The wheel of a toy rock crawler needs a rim that looks like a bolted off-road wheel and carries a hollow rubbery tyre, 60 mm across. Take the tyre's middle plane as z = 0, with z outward. The tyre's two beads have bores of 24.4 mm at the outside and 36.0 mm at the inside. Their outer faces lie at z = 6.95 and −6.85, and the tyre must neither slip nor come off.

The wheel is driven by a hexagon that reaches from z = −9.7 to 1.1 and tapers from 7.1 to 6.9 mm across flats. A 2 mm screw with a 5 mm collar goes into its outer end. The axle's bearing ends at z = −9.9. One wheel may have to take 71 N mm, and it carries 0.9 N plus knocks from stones. There are four on each car, so 400,000 a year.

ABS gives a clean visible face and is stiff enough for these loads. Two slides form the well that the tyre sits in.

The bead seats are 25.6 and 36.8 mm across, so the beads are stretched by 1.2 and 0.8 mm on the diameter. That tension drives the tyre by friction. Flanges 1.2 mm thick, 30 mm across outside and 38 mm inside, keep it on.

The hub's hexagonal socket is about 0.2 mm wider than the driver and follows its taper, with a lead-in at the mouth. It ends at z = −9.3, clear of the bearing. A 1.2 mm dish closes it and takes the screw's collar, sunk in a 5.4 mm recess.

Behind the dish, six ribs support the barrel and six more the hub, all 0.8 mm thick at the root. They stiffen the wheel against knocks, and have two thirds of the dish's thickness: at 1.2 mm, as thick as the dish, they would sink on the face. The bolt ring has no step inside, since that would make its foot 2.4 mm thick, twice the dish, and it would sink too. Instead the ring's 22.4 mm bore runs down to the dish and leaves a wall of 1.6 mm.

The look comes from a ring of 18 dummy bolts, a raised six-armed star and small windows, all formed by the two mould halves.

The model, in CadQuery:

```python
"""Rim."""

import math
import cadquery as cq

WALL = 1.2
RIB_DRAFT = 0.6  # on thin walls and ribs
CLEAR_D = 2.3
RIM_FACE, RIM_BACK, FLANGE_T = 8.3, -8.2, 1.2
RING_R, RING_BORE_R, LIP_R = 15.0, 11.3, 19.0
OUTER_SEAT_R, INNER_SEAT_R = 12.8, 18.4
DISH_BACK, DISH_FACE = 1.1, 2.3
HUB_R, HUB_BACK, HUB_CAP_R, HUB_CAP_TOP = 5.2, -9.3, 4.3, 3.7
RING_BOLTS, RING_BOLT_R, RING_BOLT_D = 18, 13.2, 1.5
SPOKES, HUB_NUTS = 6, 5
SPOKE_WINDOW, SPOKE_WINDOW_R = [(5.6, -1.3), (8.6, 0.0), (5.6, 1.3)], 0.3
SPOKE_STAR = [(3.5, -3.3), (11.3, -0.3), (11.3, 0.3), (3.5, 3.3)]  # its arms end in the bolt ring
LENS_R, LENS_SIZE = 9.0, (0.95, 2.2)
BARREL_RIB = [(9.4, DISH_BACK), (12.4, DISH_BACK), (17.8, -3.6), (17.8, -4.2), (16.2, -4.2)]  # (r, z)
HUB_RIB, RIM_RIB_T = [(4.8, DISH_BACK), (7.7, DISH_BACK), (5.6, HUB_BACK), (4.8, HUB_BACK)], 0.8  # ribs have two thirds of the dish, against sink marks
HEX_AF = 7.0  # wheel driver


def level(z):
    return cq.Workplane("XY", origin=(0, 0, z))


def turned(shape, angle):
    return shape.rotate((0, 0, 0), (0, 0, 1), angle)


def hexagon(across, z):
    """A hexagon by its width across flats, with a corner on +x."""
    return level(z).polygon(6, across / math.cos(math.pi / 6))


def rim_rib(side):
    """A drafted plate behind the dish, trimmed to an outline seen from the front (x, z)."""
    plate = (
        cq.Workplane(cq.Plane(origin=(0, 0, DISH_BACK), xDir=(1, 0, 0), normal=(0, 0, -1)))
        .center(LIP_R / 2, 0)
        .rect(LIP_R, RIM_RIB_T)
        .extrude(DISH_BACK - HUB_BACK, taper=RIB_DRAFT)
    )
    return plate.intersect(cq.Workplane("XZ").polyline(side).close().extrude(RIM_RIB_T, both=True))


front, back = RIM_FACE - FLANGE_T, RIM_BACK + FLANGE_T

# bolt ring, barrel, lip, dish and hub
rim = (
    cq.Workplane("XZ")
    .polyline([
        (RING_BORE_R, RIM_FACE), (RING_R, RIM_FACE), (RING_R, front + 0.05), (OUTER_SEAT_R, front - 0.1), (OUTER_SEAT_R, DISH_FACE),
        (INNER_SEAT_R, -3.4), (INNER_SEAT_R, back + 0.1), (LIP_R, back), (LIP_R, RIM_BACK), (INNER_SEAT_R - WALL + 0.2, RIM_BACK),
        (INNER_SEAT_R - WALL, -3.8), (OUTER_SEAT_R - 0.6, DISH_BACK), (HUB_R + 0.2, DISH_BACK), (HUB_R - 0.05, HUB_BACK), (0, HUB_BACK),
        (0, DISH_FACE), (2.7, DISH_FACE), (2.8, HUB_CAP_TOP), (HUB_CAP_R - 0.2, HUB_CAP_TOP), (HUB_CAP_R, DISH_FACE),
        (RING_BORE_R - 0.1, DISH_FACE)])  # the ring's bore runs down to the dish, so that its foot stays thin
    .close()
    .revolve(360, (0, 0, 0), (0, 1, 0))
)

# raised star, and ribs behind the dish
star_arm = level(DISH_FACE).polyline(SPOKE_STAR).close().extrude(0.5)
barrel_rib, hub_rib = rim_rib(BARREL_RIB), rim_rib(HUB_RIB)
for i in range(SPOKES):
    angle = i * 360 / SPOKES
    rim = rim.union(turned(star_arm, angle))
    rim = rim.union(turned(barrel_rib, angle))
    rim = rim.union(turned(hub_rib, angle + 180 / SPOKES))

ring_bolts = level(RIM_FACE).polarArray(RING_BOLT_R, 0, 360, RING_BOLTS).circle(RING_BOLT_D / 2).extrude(0.4, taper=15)
hub_nuts = level(HUB_CAP_TOP).polarArray(HUB_CAP_R - 0.75, 0, 360, HUB_NUTS).circle(0.5).extrude(0.4, taper=10)
rim = rim.union(ring_bolts).union(hub_nuts)

# windows and screw hole
window_outline = cq.Sketch().polygon(SPOKE_WINDOW + SPOKE_WINDOW[:1]).vertices().fillet(SPOKE_WINDOW_R)
window = level(DISH_BACK).placeSketch(window_outline).extrude(2.5)
for i in range(SPOKES):
    rim = rim.cut(turned(window, i * 360 / SPOKES))
rim = rim.cut(level(DISH_BACK).polarArray(LENS_R, 180 / SPOKES, 360, SPOKES).ellipse(*LENS_SIZE).extrude(2.5))
rim = rim.cut(level(DISH_BACK).circle(CLEAR_D / 2).extrude(2.5))

rim = rim.cut(hexagon(HEX_AF + 0.3, HUB_BACK).extrude(DISH_BACK - HUB_BACK, taper=RIB_DRAFT))
rim = rim.cut(hexagon(HEX_AF + 0.7, HUB_BACK).extrude(0.6, taper=30))  # lead-in

result = rim
```
